Design the wheel-side half of a small right-angle gearbox for an indoor robot car, 6,000 a year. From the parting plane and the output axis: a 7 mm shaft journal passes outward, with the wheel's hub from 12.3 mm; a 2 mm steel gear pin stands 12.25 mm ahead and ends 10.4 mm out; a motor 20 mm round, 15 mm across flats, with its axis in the parting, starts 28 mm ahead, and its 6 mm nose stands 1.6 mm out from there toward the output axis; two M3 bolts 17.5 mm apart cross 20 mm ahead, through a 10 mm wide plate lying 9.4 mm out; a deck rests 11.25 mm above; the mating half brings 2.2 mm tapping screws 9.2 mm behind, 15.9 mm apart, and peg holes 1.28 mm across and 2.4 mm deep, 6.8 mm ahead, 19.4 mm apart; a strap with 4.1 by 4.6 mm windows hooks on 31.25 mm ahead. The largest gear is 19.3 mm across, and the wheel loads the shaft 30 mm out, with 2 N running and 13 N at rest when a pupil presses on the car; its far bearing lies 6.8 mm inside the parting.

One piece has to be bearing, pin holder and motor mount, so it is moulded in ABS with 1.2 mm walls and 0.6° of draft.

The shaft runs directly in the case. Its bearing carries 2 N × 36.8 / 16.5 = 4.5 N running and 29 N at rest; over 7 mm by 2.5 mm that is 0.26 and 1.7 MPa, so no bush is needed. The bore is 7.2 mm, and its collar ends at 11.2 mm, short of the hub.

The gear pin is pressed into a blind seat 2.2 mm deep. The wall is too thin for that, so a peg outside gives the depth, beside the plate. With the pin fixed here, the whole train can be stacked in this half.

Two crush ribs reach 0.1 mm into the motor's flat and take up its play. Small pegs set the halves to each other, and 1.65 mm bores take the tapping screws. The hook has a ramp toward the motor's tail and a square face toward the output shaft, so the strap slides on and stays.

CAD program (OpenSCAD, mm):

```openscad
// Outer case. The parting lies on z = 0 and the output axis on z, with the wheel toward +z; ahead is -x, and the car's height runs along y.

$fn = 96;
eps = 0.01;

DRAFT = 0.6;  // degrees, on moulded walls
SLOPE = tan(DRAFT);
CASE_H = 22.5;
CASE_T = 18.8;
CASE_FRONT = -24.5;
CASE_REAR = 12.5;
CASE_WALL = 1.2;
CASE_CORNER = 3.3;
BOLT_X = -20;
BOLT_PITCH = 17.5;
BOLT_HOLE = 3.1;
COLLAR_R = 11.1;
COLLAR_FLAT = 8.7;
COLLAR_END = -36.5;
HOOK_X = -29.5;
HOOK_L = 3.5;
HOOK_W = 4;
JOURNAL_D = 7;
JOURNAL_END = 11.2;
PIN_D = 2;
PIN_TOP = 10.4;
PIN_X = -12.25;
PIN_PRESS = 0.03;
LEAD_IN = 0.3;
// crush ribs in the collar hold the motor's flats without play
MOTOR_PLAY = 0.1;
MOTOR_CRUSH = 0.1;
MOTOR_RIB_Y = 3.5;
PEG_X = -6.8;
PEG_Y = 9.7;
PEG_D = 1.15;
RUNNING = 0.2;
STRAP_T = 0.8;
MOTOR_R = 10;
MOTOR_FLAT = 7.5;
MOTOR_NOSE = 6;
MOTOR_FACE = -28;

CASE_SCREWS = [for (s = [1, -1]) [CASE_REAR - CASE_CORNER, s * (CASE_H / 2 - CASE_CORNER)]];
BOLTS = [for (s = [-1, 1]) [BOLT_X, s * BOLT_PITCH / 2]];
PEGS = [[PEG_X, PEG_Y], [PEG_X, -PEG_Y]];

top = CASE_T / 2;
roof = CASE_T / 2 - CASE_WALL;
bore = (JOURNAL_D + RUNNING) / 2;


// A convex outline raised from z = 0 with drafted walls; below carries it on downward.
module drafted(height, below = 0) {
    hull() {
        translate([0, 0, -below])
            linear_extrude(below + eps) children();
        translate([0, 0, height - eps])
            linear_extrude(eps) offset(delta = -height * SLOPE) children();
    }
}

// The case's outline, set in from the outside, with its rear corners rounded.
module outline(inset, corner) {
    w = CASE_H - 2 * inset;
    x0 = CASE_FRONT + inset;
    x1 = CASE_REAR - inset - corner;
    hull() {
        translate([x0, -w / 2]) square([x1 - x0, w]);
        for (s = [-1, 1])
            translate([x1, s * (w / 2 - corner)]) circle(corner);
    }
}

// Half of a flat-sided barrel along x, with drafted ends.
module barrel(radius, flat, x0, x1, below = 0) {
    intersection() {
        translate([x0, 0, 0])
            rotate([0, 90, 0]) cylinder(h = x1 - x0, r = radius, $fn = 180);
        drafted(flat, below)
            translate([x0, -1.5 * radius]) square([x1 - x0, 3 * radius]);
    }
}

// The drafted room that a pin of the mould leaves, d across at its tip.
module core_pin(d, depth) {
    translate([0, 0, -eps])
        cylinder(h = depth + eps, r1 = d / 2 + (depth + eps) * SLOPE, r2 = d / 2);
}

module bosses(places, radius) {
    for (p = places)
        translate(p) cylinder(h = roof + eps, r1 = radius - 0.05, r2 = radius + 0.04);
}

// What the halves share: gear room, motor collar with its bulkhead and crush ribs, strap hook, bosses and bolt holes.
module case_half() {
    flat = MOTOR_FLAT + MOTOR_PLAY;
    difference() {
        union() {
            difference() {
                union() {
                    drafted(top) outline(0, CASE_CORNER);
                    barrel(COLLAR_R, COLLAR_FLAT, COLLAR_END, CASE_FRONT + 1);
                }
                drafted(roof, 1) outline(CASE_WALL, CASE_CORNER - CASE_WALL - 0.4);
                barrel(MOTOR_R + MOTOR_PLAY, flat, COLLAR_END - 1, MOTOR_FACE + 0.05, 1);
                barrel(MOTOR_R - 0.2, flat, MOTOR_FACE + 1.3, CASE_FRONT + 2, 1);
                // seat for the motor's nose
                translate([MOTOR_FACE + 0.6, 0, 0])
                    rotate([0, 90, 0]) cylinder(h = 2, r = MOTOR_NOSE / 2 + 0.05, center = true);
            }
            // crush ribs
            for (y = [MOTOR_RIB_Y, -MOTOR_RIB_Y])
                translate([COLLAR_END + 0.5, y, flat])
                    rotate([90, 0, 90])
                        linear_extrude(MOTOR_FACE - COLLAR_END - 1.5)
                            polygon([[-0.4, 0], [0, -MOTOR_PLAY - MOTOR_CRUSH], [0.4, 0], [0.4, eps], [-0.4, eps]]);
            // strap hook
            rotate([90, 0, 0])
                linear_extrude(HOOK_W, center = true)
                    polygon([
                        [HOOK_X - HOOK_L, COLLAR_FLAT - eps],
                        [HOOK_X, COLLAR_FLAT - eps],
                        [HOOK_X, COLLAR_FLAT + STRAP_T],
                        [HOOK_X - HOOK_L / 2, COLLAR_FLAT + STRAP_T],
                        [HOOK_X - HOOK_L, COLLAR_FLAT]
                    ]);
            intersection() {
                union() {
                    bosses(BOLTS, 2.6);
                    bosses(CASE_SCREWS, 2.2);
                    bosses(PEGS, 1.62);
                }
                cube([-2 * CASE_FRONT, CASE_H - CASE_WALL, CASE_T], center = true);
            }
        }
        for (p = BOLTS)
            translate(p) core_pin(BOLT_HOLE, top + eps);
    }
}


difference() {
    union() {
        case_half();
        // the output shaft's bearing
        translate([0, 0, top - eps])
            cylinder(h = JOURNAL_END - top + eps, r1 = bore + 1.3, r2 = bore + 1.2);
        // the peg outside holds the gear pin's seat
        translate([PIN_X, 0, roof + eps])
            cylinder(h = JOURNAL_END - roof - eps, r1 = 2.1, r2 = 2);
    }
    rotate_extrude()
        polygon([
            [0, roof - eps],
            [bore + 0.3, roof - eps],
            [bore + 0.3, roof],
            [bore, roof + 0.3],
            [bore, JOURNAL_END + eps],
            [0, JOURNAL_END + eps]
        ]);
    translate([PIN_X, 0, roof - eps]) {
        cylinder(h = PIN_TOP - roof + eps, r = (PIN_D - PIN_PRESS) / 2);
        cylinder(h = 0.4 + eps, r1 = PIN_D / 2 + LEAD_IN + eps, r2 = PIN_D / 2 - 0.1);
    }
    for (p = CASE_SCREWS)
        translate(p) core_pin(1.65, roof - 0.6);
}

for (p = PEGS)
    translate(p)
        rotate_extrude()
            polygon([
                [0, -2],
                [PEG_D / 2 - 0.2, -2],
                [PEG_D / 2, -1.6],
                [PEG_D / 2, eps],
                [0, eps]
            ]);
```
